A safe's bolt slide is stopped by a vertical blocker, 8 across, that a solenoid lifts. Design what guides the blocker and carries the solenoid. Datum: the blocker's axis and the level where its 10 mm collar rests on your part; heights in mm.

The door's inner face, a 3 mm plate that you may pierce, is 28.5 from the axis; a cover leaves 40 of room from the door. The slide's edge comes up to 14 below the datum; on the side away from the hinges a leg of it rises past your part and comes to 13 from the axis when open. When forced, it pushes the blocker sideways, parallel to the door, with 240 N at 15 below. The solenoid must see none of that. Its frame starts 15.3 above the datum and is 30 long; its base is 7.9 from the axis, on the hinge side, with two M3 threads 15 apart, centred.

A cable slot in the door lies 82 toward the hinges and 55 lower. Shield collar and coil from a wire poked in there. 50,000 a year.

One folded strip does all three jobs: two shelves guide the blocker and a wall on the hinge side carries the solenoid and shields it. It is 2 mm DC01 from a progressive die, standing on its edge and welded to the door, then powder-coated with the guide holes masked.

The shelves are 7.5 mm apart, with 8.4 mm holes. Levered over the lower one, 240 N becomes 240 × 14 / 7.5 = 448 N there. At 28.5 mm from the door, that puts about 87 MPa in a shelf 21 mm wide. The lower face is 9.5 mm below the datum and the fold between the shelves reaches 11.5 mm from the axis, both clear of the slide.

The part is 36 mm high, which leaves 3.3 mm of steel beyond the holes. The wall leans out by 10 degrees toward the shelf, to keep that bend away from the guide hole. Two pegs, 4 mm wide and 2.5 mm long, place it in the door without coming through.

The part in FreeCAD (millimetres):

```python
"""Solenoid bracket, drawn upside down: z counts downward from the datum, x from the blocker's axis away from the hinges, y from the door's inner face into the safe. It stands on its edge. Two shelves guide the blocker and take the slide's push; the wall shields collar and coil from the cable slot."""

from math import copysign, radians, tan

import FreeCAD as App
import Part
from FreeCAD import Vector

PEG_L = 2.5  # pegs place the welded parts of the lock in holes of the door
PLATE_T = 2
BLOCKER_DEPTH = 28.5
BLOCKER_D = 8
STROKE = 4.5
SHELF_L, SHELF_PITCH, BRACKET_H, BRACKET_R, BRACKET_CORNER, BRACKET_LEAN = 21, 7.5, 36, 1.5, 3, 10
BRACKET_PEG_W = 4
LINK_DROP = 2.5
COIL_L = 30
COIL_AXIS = 7.9
COIL_HOLES = 15
PLUNGER_CLIP = 5
PLUNGER_FORK = 6
PLUNGER_EYE = PLUNGER_CLIP + PLUNGER_FORK / 2 + 0.3  # below the frame, when pulled in
COIL_DROP = LINK_DROP + PLUNGER_EYE + STROKE  # from the collar's shelf to the solenoid
COIL_SCREWS = [-COIL_DROP - (COIL_L + side * COIL_HOLES) / 2 for side in (-1, 1)]


def folded(corners, thickness, radius):
    """Section of a folded strip; the corners lie on its middle plane."""
    points = [Vector(x, 0, z) for x, z in corners]
    normals = [Vector(a.z - b.z, 0, b.x - a.x).normalize() for a, b in zip(points, points[1:])]
    half = thickness / 2
    left, right = [], []
    for corner, n1, n2 in zip(points[1:-1], normals, normals[1:]):
        bend = copysign(radius + half, n2.cross(n1).y)  # positive to the left
        centre = corner + (n1 + n2) * (bend / (1 + n1.dot(n2)))
        arc = (n1, (n1 + n2).normalize(), n2)
        left.append([centre + n * (half - bend) for n in arc])
        right.append([centre - n * (half + bend) for n in reversed(arc)])

    start, end = normals[0] * half, normals[-1] * half
    outline = [[points[0] + start], *left, [points[-1] + end],
               [points[-1] - end], *reversed(right), [points[0] - start]]
    edges = []
    for run, following in zip(outline, outline[1:] + outline[:1]):
        if len(run) == 3:
            edges.append(Part.Arc(*run).toShape())
        edges.append(Part.LineSegment(run[-1], following[0]).toShape())
    return Part.Face(Part.Wire(edges))


BRACKET_WALL, COLLAR_SHELF, TIP_SHELF = -COIL_AXIS - PLATE_T / 2, PLATE_T / 2, PLATE_T / 2 + SHELF_PITCH
BRACKET_PEGS = [(0, TIP_SHELF), (BRACKET_WALL, -COIL_DROP - BRACKET_PEG_W)]
BRACKET_KNEE = BRACKET_WALL - (COIL_DROP + COLLAR_SHELF) * tan(radians(BRACKET_LEAN))  # keeps the bend away from the guide hole
BRACKET_SECTION = [(BRACKET_WALL, -COIL_DROP - COIL_L), (BRACKET_WALL, -COIL_DROP), (BRACKET_KNEE, COLLAR_SHELF),
                   (SHELF_L / 2, COLLAR_SHELF), (SHELF_L / 2, TIP_SHELF), (-SHELF_L / 2, TIP_SHELF)]
SHELF_HOLE = BLOCKER_D + 0.4

bracket = folded(BRACKET_SECTION, PLATE_T, BRACKET_R).extrude(Vector(0, BRACKET_H, 0))
strip_ends = [Vector(x, BRACKET_H, z) for x, z in (BRACKET_SECTION[0], BRACKET_SECTION[-1])]
end_edges = [
    min(bracket.Edges, key=lambda edge: edge.CenterOfMass.distanceToPoint(point)) for point in strip_ends
]
bracket = bracket.makeFillet(BRACKET_CORNER, end_edges)

pegs = [
    Part.makeBox(width, PEG_L, height, Vector(x - width / 2, -PEG_L, z - height / 2))
    for (x, z), (width, height) in zip(BRACKET_PEGS, [(BRACKET_PEG_W, PLATE_T), (PLATE_T, BRACKET_PEG_W)])
]
bracket = bracket.multiFuse(pegs)

holes = [Part.makeCylinder(SHELF_HOLE / 2, TIP_SHELF + 2 * PLATE_T, Vector(0, BLOCKER_DEPTH, -PLATE_T))]
holes += [
    Part.makeCylinder(3.4 / 2, 2 * PLATE_T, Vector(BRACKET_WALL - PLATE_T, BLOCKER_DEPTH, z), Vector(1, 0, 0))
    for z in COIL_SCREWS
]
bracket = bracket.cut(holes).removeSplitter()

result = bracket
Part.show(result)
```
